Two slanting braces, left and right, steady a box that hangs under a drone's nose. Both ends are held by M4 screws whose axes are parallel. Looking along those axes, the holes are 99.6 mm apart. Along the axes, the lower seat lies 61 mm further forward than the upper one.

The upper seat is the end of an 8 mm spacer tube, and the lower one the face of a 15 mm rubber bobbin; both touch the brace from behind. The upper screw's head and the lower knob's 8 mm collar press from the front, and their lengths allow for 5 mm of brace. At the lower end up to 20 N acts square to the screws, toward or away from the upper screw's axis. It is outdoors and in plain view. We build 100 aircraft a year and would like a single part for both sides.

The 61 mm offset turns a small pull into bending: 20 N x 61 mm = 1.2 N m. So I want a stiff bar with two parallel pads, and mill it from 6061-T6 flat bar.

The profile is a flattened Z, 11 mm wide, with 5 mm pads and 4.5 mm holes. It is symmetrical across its width, so one part serves left and right. Fillets of 5.5 mm lead from the pads into the slope. The bobbin's face reaches 7.5 mm from the lower hole's axis, so the slope's rear corner lies 10 mm from that axis, and the seat is flat for 8.1 mm. With the slope's lower end 2.5 mm nearer the hole, the rear fillet would start 5.7 mm from the axis, and the bobbin's rim would meet it 0.3 mm above the seat.

The sloping part is 7.3 mm thick. Solid, it would be heavier than 20 N asks for, so a channel 88 mm long, 7.5 mm wide and 5.5 mm deep is cut in its rear face, where it isn't seen. About 1.8 mm is left all round. That section has a modulus of about 40 mm³, so the stress stays near 30 MPa, against a yield of about 240 MPa. Tumbling and anodising finish it.

The part in OpenSCAD (millimetres):

```openscad
// Strut.

$fn = 96;

CLEAR = 4.5;  // clearance holes
STRUT_TOP = [16, -177, 309];
STRUT_FOOT = [78, -238, 231];
STRUT_W = 11;
STRUT_PAD = 5;
STRUT_RUN = norm([STRUT_FOOT[0] - STRUT_TOP[0], STRUT_FOOT[2] - STRUT_TOP[2]]);
STRUT_CHANNEL = [88, 7.5, 5.5];  // in the strut's back: length, width, depth
drop = STRUT_FOOT[1] - STRUT_TOP[1];
eps = 0.01;

// The slope's ends on the long face that looks toward the body.
back_top = [11, 0];
back_foot = [STRUT_RUN - 10, drop];

// Each corner: x, y, fillet radius.
STRUT_CORNERS = [
    [-6, 0, 1.5],
    [-6, -STRUT_PAD, 1.5],
    [5.5, -STRUT_PAD, 5.5],
    [STRUT_RUN - 15.5, drop - STRUT_PAD, 5.5],
    [STRUT_RUN + 6, drop - STRUT_PAD, 1.5],
    [STRUT_RUN + 6, drop, 1.5],
    [back_foot[0], back_foot[1], 5.5],
    [back_top[0], back_top[1], 5.5]
];

STRUT_HOLES = [[0, 0, 0], [STRUT_RUN, drop, 0]];

function xy(p) = [p[0], p[1]];
function unit(v) = v / norm(v);

// The arc that rounds corner b, on the way from a to c.
function fillet_arc(a, b, c, r) =
    let (
        u = unit(a - b),
        v = unit(c - b),
        half = acos(u * v) / 2,
        centre = b + unit(u + v) * r / sin(half),
        start = b + u * r / tan(half) - centre,
        sweep = (cross(u, v) < 0 ? 1 : -1) * (180 - 2 * half),
        steps = ceil($fn * abs(sweep) / 360)
    )
    [for (i = [0 : steps])
        let (t = sweep * i / steps)
        centre + [start[0] * cos(t) - start[1] * sin(t),
                  start[0] * sin(t) + start[1] * cos(t)]];

// A round along y, down from each place.
module holes(places, d, depth) {
    for (p = places)
        translate(p + [0, eps, 0])
            rotate([90, 0, 0])
                cylinder(d = d, h = depth + 2 * eps);
}

// The slope's rear fillet ends clear of the bobbin's face, which reaches 7.5 from the lower hole.
module strut_outline() {
    n = len(STRUT_CORNERS);
    polygon([
        for (i = [0 : n - 1])
            each fillet_arc(
                xy(STRUT_CORNERS[(i + n - 1) % n]),
                xy(STRUT_CORNERS[i]),
                xy(STRUT_CORNERS[(i + 1) % n]),
                STRUT_CORNERS[i][2]
            )
    ]);
}

// On the long face that looks toward the body.
module strut_channel() {
    centre = (back_top + back_foot) / 2;
    slope = back_foot - back_top;
    reach = (STRUT_CHANNEL[0] - STRUT_CHANNEL[1]) / 2;
    translate([centre[0], centre[1], 0])
        rotate([0, 0, atan2(slope[1], slope[0])])
            rotate([-90, 0, 0])
                translate([0, 0, -STRUT_CHANNEL[2]])
                    linear_extrude(STRUT_CHANNEL[2] + eps)
                        hull()
                            for (x = [-reach, reach])
                                translate([x, 0])
                                    circle(d = STRUT_CHANNEL[1]);
}

module strut() {
    difference() {
        translate([0, 0, -STRUT_W / 2])
            linear_extrude(STRUT_W)
                strut_outline();
        strut_channel();
        holes(STRUT_HOLES, CLEAR, STRUT_PAD);
    }
}

strut();
```
